This lid closes a battery cell's can and carries its terminals, vent and filling port. Heights count from its main top face, x (lengthwise) and y from its centre, in mm.

- Can: mouth 171.7 x 69.9, R2.4; outside 173.3 x 71.5, R3.2; rim at -1.4. Gas-tight joint.
- Terminals at x = ±45: flange 20.4 across, from +1.3 to +3.5, in a plastic collar up to +5.1, 26.4 across (29 at its foot). Leave 1 of plastic round the flange. Each collar must resist 850 N of lift, and turning.
- Under each terminal: a ring, 26 across, to be centred, top at -0.7.
- Vent foil, 33 x 17.5 x 0.3, round-ended, long along y, centred, underside at -2. Opening at least 280 mm².
- Port at (-16, 26): rubber plug 3.8 across, its 5 mm head seated at -1.5; above it a flush 45° conical cap, 10 across.
- An insulator starts at -2.2, with an 11 mm hole under the port.
- 1,000,000 a year.

At this volume a progressive die and a press form everything from 2 mm aluminium 3003-H14, which can be laser welded to the can.

The rings under the terminals reach up to -0.7. In a flat plate that recess would leave 0.7 mm of metal. I emboss a 37 x 47 mm pad, 1 mm high, at each terminal, so 1.7 mm remains. The pads' flanks slope at 35° with R2.5 blends, which the press can form.

From each pad rises a ring with a 22.4 mm bore and a 1 mm wall, up to +4.3. Plastic flows through its eight 1.8 mm radial holes and locks the collar against lift and turning. The pins shear at both faces, 41 mm² in all, so 850 N gives 21 MPa.

A 0.6 mm spigot enters the can with 0.04 mm of play, for the laser seam, and a 0.3 mm chamfer leads it in. The vent slot, 28 x 12.5 mm, opens 316 mm². The port is dished to -1.5, with a 3 mm hole that squeezes the plug by 21%.

CAD program (CadQuery, mm):

```python
"""Lid."""

import cadquery as cq

WIDTH = 173.7
THICK = 71.7
POLE_PITCH = 90
PLUS_X, MINUS_X = -POLE_PITCH / 2, POLE_PITCH / 2
POLES = [(PLUS_X, 0), (MINUS_X, 0)]
FILM = 0.1
FIT = 0.04  # whole play at a laser seam
CAN_W = WIDTH - 4 * FILM
CAN_T = THICK - 2 * FILM
CAN_R = 3.2
WALL = 0.8  # of the can
LID, SPIGOT, LEAD_IN = 2, 0.6, 0.3  # the coined spigot seats in the can's mouth
LID_BACK = 0.1  # the edge stands back from the can's outside, for the weld bead
PAD_W, PAD_T, PAD_R, PAD_H = 37, 47, 4, 1  # at the foot
PAD_SLOPE, PAD_BLEND = 35, 2.5  # crest and foot are rounded alike
NECK_D, NECK_WALL, NECK_H = 22.4, 1, 3.3  # raised ring round each pole
KEYS, KEY_D, KEY_Z = 8, 1.8, 2.3  # radial holes in it that the collar flows through
KEY_START = 180 / KEYS  # they straddle the collar's gate and its weld line
RECESS = 0.3  # coined under the lid; centres each retaining ring
RING_D = 26
RING_Z = PAD_H - LID + RECESS
VENT_L, VENT_W = 28, 12.5
FOIL, FOIL_L, FOIL_W = 0.3, VENT_L + 5, VENT_W + 5  # flush in a coined recess
FILL_AT, FILL_D, SEAT_D, SEAT_H = (-16, 26), 3, 10, 1.5  # a dished seat for the plug and its cap


def relief(z, margin=20):
    """All that lies under a face at z from which the two pads rise."""
    form = (
        cq.Workplane("XY", origin=(0, 0, z))
        .rect(WIDTH + 2 * margin, THICK + 2 * margin)
        .extrude(-margin)
    )
    outline = cq.Sketch().rect(PAD_W, PAD_T).vertices().fillet(PAD_R)
    for x, y in POLES:
        pad = (
            cq.Workplane("XY", origin=(x, y, z))
            .placeSketch(outline)
            .extrude(PAD_H, taper=90 - PAD_SLOPE)
        )
        form = form.union(pad)
    rims = cq.selectors.BoxSelector(
        (-WIDTH / 2, -THICK / 2, z - PAD_H), (WIDTH / 2, THICK / 2, z + 2 * PAD_H)
    )
    return form.faces("|Z").edges(rims).fillet(PAD_BLEND)


def neck():
    """The lid's raised ring with its key holes."""
    ring = (
        cq.Workplane("XY", origin=(0, 0, PAD_H))
        .circle(NECK_D / 2 + NECK_WALL)
        .circle(NECK_D / 2)
        .extrude(NECK_H)
    )
    key = cq.Workplane("YZ").circle(KEY_D / 2).extrude(2 * NECK_WALL, both=True).val()
    keys = (
        cq.Workplane("XY", origin=(0, 0, KEY_Z))
        .polarArray(NECK_D / 2, KEY_START, 360, KEYS)
        .eachpoint(lambda loc: key.moved(loc), useLocalCoordinates=True)
    )
    return ring.cut(keys)


def dish(z, depth=SEAT_H):
    """The cone of the fill seat, hanging from z."""
    return (
        cq.Workplane("XY", origin=(*FILL_AT, z))
        .circle(SEAT_D / 2)
        .extrude(-depth, taper=45)
    )


def lid_plate():
    """The lid as embossed and coined, without rings and holes."""
    inset = WALL + FIT / 2
    plate = (
        cq.Workplane("XY", origin=(0, 0, SPIGOT - LID))
        .rect(CAN_W - 2 * LID_BACK, CAN_T - 2 * LID_BACK)
        .extrude(LID + PAD_H)
        .edges("|Z")
        .fillet(CAN_R - LID_BACK)
    )
    spigot = (
        cq.Workplane("XY")
        .rect(CAN_W - 2 * inset, CAN_T - 2 * inset)
        .extrude(-LID)
        .edges("|Z")
        .fillet(CAN_R - inset)
        .faces("<Z")
        .edges()
        .chamfer(LEAD_IN)
    )
    ring_seats = (
        cq.Workplane("XY", origin=(0, 0, RING_Z))
        .pushPoints(POLES)
        .circle((RING_D + FIT) / 2)
        .extrude(-RECESS)
    )
    foil_seat = (
        cq.Workplane("XY", origin=(0, 0, -LID))
        .slot2D(FOIL_L + FIT, FOIL_W + FIT, 90)
        .extrude(FOIL)
    )
    return (
        plate.union(spigot)
        .intersect(relief(0))
        .cut(relief(-LID))
        .union(dish(-LID))
        .cut(dish(0))
        .cut(ring_seats)
        .cut(foil_seat)
    )


top = cq.Workplane("XY", origin=(0, 0, PAD_H))
lid = (
    lid_plate()
    .copyWorkplane(top)
    .pushPoints(POLES)
    .hole(NECK_D)
    .copyWorkplane(top)
    .pushPoints([FILL_AT])
    .hole(FILL_D)
)
ring = neck()
for x, y in POLES:
    lid = lid.union(ring.translate((x, y, 0)))
vent = cq.Workplane("XY").slot2D(VENT_L, VENT_W, 90).extrude(-LID)

result = lid.cut(vent)
```
